Please design the fixed bearing housing for a robot's turning neck, 150 a year.

Heights are from the top of the 3 mm shoulder plate it stands on. The plate has a 40.3 mm centring hole and four 4.5 mm holes on a 50 mm circle, at 45 degrees to the axes; M4 × 12 screws come from below.

A hollow spindle runs in two 6805 bearings (25 × 37 × 7), at heights 5 to 12 and 31 to 38. The lower bearing goes in from below. The upper one arrives on the spindle from above. Neither may be pressed through its balls.

A finger on the spindle, 8 mm wide and pointing to the robot's right at rest, sweeps between heights 44 and 47, out to radius 28.5. The neck turns 60 degrees each way and needs hard stops about 5 degrees beyond. The servo can push with 2.3 N m.

Someone may push the head with 30 N at height 380. Keep within 70 mm diameter.

Two bearings 26 mm apart hold a tall head, so their seats have to be in line. I turn the housing from aluminium 6061 bar, 60 mm across and 38 mm high, and bore each seat from its own end, the second in soft jaws.

The push puts 30 × (380 − 8.5) / 26 = 429 N on the upper bearing, which is modest for this size.

The lower seat is 36.98 mm, so that ring is pressed in alone, by its outer ring. The upper seat is 37.03 mm: that ring slides home with the spindle and is held by retaining compound, so no press force crosses the balls. Between them the bore narrows to 34 mm to form both shoulders.

A 40 mm spigot, 2 mm deep, centres the housing in the plate.

For the stops, two 4 mm pins go into the top at radius 25, each 79 degrees from the finger's rest. They stand 8 mm proud to reach the finger. Finger and pin take up about 14 degrees, so contact comes at 65.

The part in CadQuery (millimetres):

```python
"""Neck housing."""

import math
import cadquery as cq

PITCH = {3: 0.5, 4: 0.7, 5: 0.8, 6: 1, 8: 1.25}
HOUSING_THREAD = 11
NECK_BEARING = 37
NECK_BEARING_W = 7
NECK_SEAT = NECK_BEARING - 0.02
NECK_SLIDE = NECK_BEARING + 0.03
HOUSING_D, HOUSING_H, HOUSING_LOW_SEAT, HOUSING_BORE, HOUSING_PCD, HOUSING_SPIGOT = 60, 38, 12, 34, 50, 40
PAN_PIN, PAN_PIN_L, PAN_PIN_R, PAN_PIN_ANGLES = 4, 16, 25, (101, 259)  # a finger meets two pins 5 degrees past the neck's range


def sin(angle):
    return math.sin(math.radians(angle))


def cos(angle):
    return math.cos(math.radians(angle))


def ring_of(radius, angles):
    return [(radius * cos(a), radius * sin(a)) for a in angles]


def turned(profile):
    """A round piece from its half section, given as (diameter, z)."""
    return (
        cq.Workplane("XZ")
        .polyline([(d / 2, z) for d, z in profile])
        .close()
        .revolve(360, (0, 0, 0), (0, 1, 0))
    )


def tapped(size, deep):
    """A blind tapped hole under z = 0: the thread, and the tap drill three pitches deeper."""
    core, bottom = size - PITCH[size], deep + 3 * PITCH[size]
    return turned([(0, 0), (size, 0), (size, -deep), (core, -deep), (core, -bottom), (0, -bottom - 0.3 * core)])


HOUSING_HOLES = ring_of(HOUSING_PCD / 2, (45, 135, 225, 315))
PAN_PINS = ring_of(PAN_PIN_R, PAN_PIN_ANGLES)

upper, spigot = HOUSING_H - NECK_BEARING_W, HOUSING_SPIGOT
housing = turned([(NECK_BEARING + 0.8, -2), (spigot - 0.6, -2), (spigot, -1.7), (spigot, 0), (HOUSING_D, 0), (HOUSING_D, HOUSING_H - 1), (HOUSING_D - 2, HOUSING_H),
                  (NECK_BEARING + 0.8, HOUSING_H), (NECK_SLIDE, HOUSING_H - 0.4), (NECK_SLIDE, upper), (HOUSING_BORE, upper),
                  (HOUSING_BORE, HOUSING_LOW_SEAT), (NECK_SEAT, HOUSING_LOW_SEAT), (NECK_SEAT, -1.6)])

screw_hole = tapped(4, HOUSING_THREAD).val()
housing = housing.cut(
    cq.Workplane("XY").workplane(invert=True).pushPoints(HOUSING_HOLES).eachpoint(lambda loc: screw_hole.moved(loc))
)

pin_hole = turned([(0, 0), (PAN_PIN, 0), (PAN_PIN, -PAN_PIN_L / 2 - 2), (0, -PAN_PIN_L / 2 - 3.2)]).val()  # H7
housing = housing.cut(
    cq.Workplane("XY").workplane(offset=HOUSING_H).pushPoints(PAN_PINS).eachpoint(lambda loc: pin_hole.moved(loc))
)

result = housing
```
